This crank passes a spring's throw to a switch rotor. It is fixed on an 18 mm hub and swings 34° to each side of dead centre. Take the shaft's axis and the crank's underside as datum.

The spring's link turns on a pin with a 6 mm end, 56 mm from the axis; a drive pin with a 6 mm shank stands on the same line at 35 mm. On the opposite side, 72 mm below, lies the rotor's 8 mm pin, 51 to 63 mm from the axis. It rests 11.4 mm to either side of the centreline and must stay still until the crank is 12° past dead centre. Two 25 mm rubber sleeves, centred 52.8 mm from the axis and 105° to each side of the spring's direction at dead centre, stop the swing. The spring gives up to 11.3 N m. Dry, greased, 2,000 a year.

The spring and the rotor pin lie at different levels, so a flat arm with one bent-down leg joins them in a single piece. I laser-cut and bend it from 4 mm S355; a die wouldn't pay for 2,000.

The arm is 44 mm wide at the hub, because its straight edges must meet the sleeves at 34°. It tapers toward the spring pin. The hub's and spring pin's holes are reamed for a press fit.

The leg ends in a fork that reaches 76 mm down, level with the rotor pin's lower edge. Its opening is about 55 mm wide, far more than the pin, and this gives the free travel up to 12° past dead centre. The closing face slopes by 25°.

Pushing the pin takes about 11.3/0.052 = 217 N, 74 mm below the arm. That twists the 44 x 4 mm section with 16 N m, about 70 MPa in shear. The blow itself must be tested.

The part in FreeCAD (millimetres):

```python
"""Crank. The arm at +x carries the spring; the fork hangs down at -x. Both jaws slope so as to push hardest while the blades are in the contacts."""

from math import cos, radians, sin, tan
import FreeCAD as App
import Part
from FreeCAD import Vector


def polar(r, angle, about=(0, 0)):
    return about[0] + r * cos(radians(angle)), about[1] + r * sin(radians(angle))


END_T = 2
CRANK_T = 4
PIVOT_D = 8
SHANK_D = 6
PLAY = 0.2
DOOR_Z = 20
BOX_H = 432.5
BOX_Z = DOOR_Z + 2.5
LID = BOX_Z + BOX_H
CEIL = LID - END_T
ROTOR_Z = 340
THROW = 50
ARM_R = 27
SWING = 34
BUSH_D = 18
DRIVE_R = 35
CRANK_R, CRANK_W, FORK_R, FORK_SIDES, FORK_DROP, FORK_H, FORK_SLOPE = 56, 44, 54, (-33, 35), 76, 24, 25
FORK_GAP = 2 * (polar(FORK_R, SWING)[1] - polar(ARM_R, THROW / 2)[1] + PIVOT_D / 2 + PLAY / 2) / cos(radians(SWING))
CRANK_Z = CEIL - 16.5


def prism(points, direction):
    return Part.Face(Part.makePolygon(points + points[:1])).extrude(direction)


def fillet_at(shape, r, centres):
    """Round the edges whose midpoints are given."""
    edges = [e for e in shape.Edges if any(e.CenterOfMass.distanceToPoint(c) < 0.01 for c in centres)]
    return shape.makeFillet(r, edges)


m, w, pin = CRANK_T / 2, CRANK_W / 2, ROTOR_Z + polar(ARM_R, THROW / 2)[0] - CRANK_Z
slope, top, g = tan(radians(FORK_SLOPE)), FORK_H - FORK_DROP, FORK_GAP / 2
closing = [(-g - 0.5 + (z - pin) * slope, z) for z in (top, -FORK_DROP)]
opening = [(g, -FORK_DROP), (g, pin - 1.5), (g + 4 * slope, pin + 2.5), (g - 7, top)]
left, right = ([(y, -FORK_DROP), (y, top), (root, -12)] for y, root in zip(FORK_SIDES, (-w, w)))

# The bent strip between the plate and the fork
inner = CRANK_T - FORK_R
section = [(-w, 0), (-w, CRANK_T), (-FORK_R, CRANK_T), (-FORK_R, -12), (inner, -12), (inner, 0)]
strip = prism([Vector(x, -w, z) for x, z in section], Vector(0, CRANK_W, 0))
strip = fillet_at(strip, CRANK_T, [Vector(inner, 0, 0)])
strip = fillet_at(strip, 2 * CRANK_T, [Vector(-FORK_R, 0, CRANK_T)])

# The plate, with its round end at +x
side = [(CRANK_R, 8), (0, w), (-w, w)]
outline = [Vector(x, y, 0) for x, y in side + [(x, -y) for x, y in side[::-1]]]
end = Part.Arc(outline[-1], Vector(CRANK_R + 8, 0, 0), outline[0]).toShape()
plate = Part.Face(Part.Wire(Part.makePolygon(outline).Edges + [end])).extrude(Vector(0, 0, CRANK_T))

# The fork
fork = prism([Vector(-FORK_R, y, z) for y, z in (opening + closing + left + right[::-1])[::-1]], Vector(CRANK_T, 0, 0))
fork = fillet_at(fork, 4, [Vector(m - FORK_R, y, z) for y, z in (opening[-1], closing[0])])

holes = [
    Part.makeCylinder(d / 2, CRANK_T + 2, Vector(x, 0, -1))
    for d, x in ((BUSH_D, 0), (SHANK_D + 0.1, DRIVE_R), (SHANK_D, CRANK_R))
]

result = plate.multiFuse([strip, fork]).removeSplitter().cut(holes)
Part.show(result)
```
